Design the wheel that drives a toy quadcopter's propeller shaft. It meshes with a brass pinion of 11 teeth, module 0.4, 20 degrees, profile shift +0.3, on a parallel axis 16.2 mm away.

Heights are from the underside of the shaft's lower ball bearing, positive downward. The pinion's teeth run from 0 to 4 mm. The shaft is 2.99 mm across, with a knurled end that stops at 5.8 mm; wheel and shaft stay together for life. In flight the wheel is pulled up against the bearing with 1.4 N. The bearing's turning ring is 4 mm across and its fixed ring begins at 5.3 mm. Leave 0.2 mm of float there. A fixed guard of 32 mm bore surrounds the wheel.

It passes 24 mN·m at 5,000 rpm, dry, in dusty air. Low weight matters. Quantity: 200,000 a year.

The centre distance sets the teeth: 2 x 16.2/0.4 - 11 = 70. A shift of -0.3 balances the pinion's and keeps the centres standard. Acetal runs dry against brass, and injection moulding forms the teeth without cutting.

The tooth force is 24/14 = 1.7 N. On a 3 mm face that is under 5 MPa at the root, so the face could be narrow. It sits centrally in the pinion's 4 mm and stays in full mesh as the shaft floats.

To save weight the web is 1.2 mm thick with four 7 mm holes. The 6 mm hub has a 2.9 mm bore, 0.09 mm under the shaft, pressed over the knurl. Its closed end, 1.2 mm thick, stops the shaft at the right depth. Above, a 4.8 mm nose bears on the turning ring and stays clear of the fixed one.

The model, in CadQuery:

```python
"""Main gear. z points up, from 2 mm above the underside of the lower bearing: a height h in the brief is z = -2 - h."""

import math
import cadquery as cq

DRAFT = 0.6
WALL = 1.2
MODULE = 0.4
GEAR_TEETH = 70
SHIFT = 0.3
BACKLASH = 0.05
RING_THICK = 2
GEAR_TOP, GEAR_FACE, GEAR_RIM, GEAR_HUB, GEAR_BORE, GEAR_HUB_END = -2.5, 3, 24, 6, 2.9, -9
GEAR_HOLE, GEAR_HOLE_CIRCLE, NOSE_D, END_FLOAT = 7, 15.6, 4.8, 0.2
SHAFT_FROM = -7.8


def tooth_outline(plane, teeth, shift):
    """An involute wheel of 20 degrees pressure angle, with a tooth on +x."""
    pitch, pressure = MODULE * teeth / 2, math.radians(20)
    base, tip, root = pitch * math.cos(pressure), pitch + MODULE * (1 + shift), pitch - MODULE * (1.25 - shift)
    middle = (root + tip) / 2

    def involute(r):
        a = math.acos(base / r)
        return math.tan(a) - a

    def half(r):
        thickness = MODULE * (math.pi / 2 + 2 * shift * math.tan(pressure)) - BACKLASH
        return thickness / (2 * pitch) + involute(pitch) - involute(r)

    def spot(k, r, side):
        angle = 2 * math.pi * k / teeth + side * half(r)
        return r * math.cos(angle), r * math.sin(angle)

    outline = plane.moveTo(*spot(0, root, -1))
    for k in range(teeth):
        if k:
            outline = outline.lineTo(*spot(k, root, -1))
        outline = (
            outline.threePointArc(spot(k, middle, -1), spot(k, tip, -1))
            .lineTo(*spot(k, tip, 1))
            .threePointArc(spot(k, middle, 1), spot(k, root, 1))
        )
    return outline.close()


def turned(points):
    """A solid turned about z from its (radius, z) profile."""
    return cq.Workplane("XZ").polyline(points).close().revolve(360, (0, 0, 0), (0, 1, 0))


top = cq.Workplane("XY", origin=(0, 0, GEAR_TOP))
gear = tooth_outline(top, GEAR_TEETH, -SHIFT).extrude(-GEAR_FACE)

recess = (GEAR_FACE - WALL) / 2
recess_floor = GEAR_RIM / 2 - recess * math.tan(math.radians(10))
for face, way in ((GEAR_TOP, -1), (GEAR_TOP - GEAR_FACE, 1)):
    floor = face + way * recess
    gear = gear.cut(turned([(0, face), (GEAR_RIM / 2, face), (recess_floor, floor), (0, floor)]))

holes = (
    cq.Workplane("XY", origin=(0, 0, GEAR_TOP))
    .polarArray(GEAR_HOLE_CIRCLE / 2, 45, 360, 4)
    .circle(GEAR_HOLE / 2)
    .extrude(-GEAR_FACE)
)
gear = gear.cut(holes)

nose_top = -RING_THICK - END_FLOAT
hub_end = GEAR_HUB / 2 - (GEAR_TOP - GEAR_HUB_END) * math.tan(math.radians(DRAFT))
hub = turned([
    (0, GEAR_HUB_END),
    (hub_end, GEAR_HUB_END),
    (GEAR_HUB / 2, GEAR_TOP),
    (NOSE_D / 2, GEAR_TOP),
    (NOSE_D / 2, nose_top),
    (0, nose_top),
])

lead_in = 0.15 / math.tan(math.radians(30))
bore = turned([
    (0, SHAFT_FROM),
    (GEAR_BORE / 2, SHAFT_FROM),  # press fit on the knurl
    (GEAR_BORE / 2, nose_top - lead_in),
    (GEAR_BORE / 2 + 0.15, nose_top),
    (0, nose_top),
])

result = gear.union(hub).cut(bore)
```
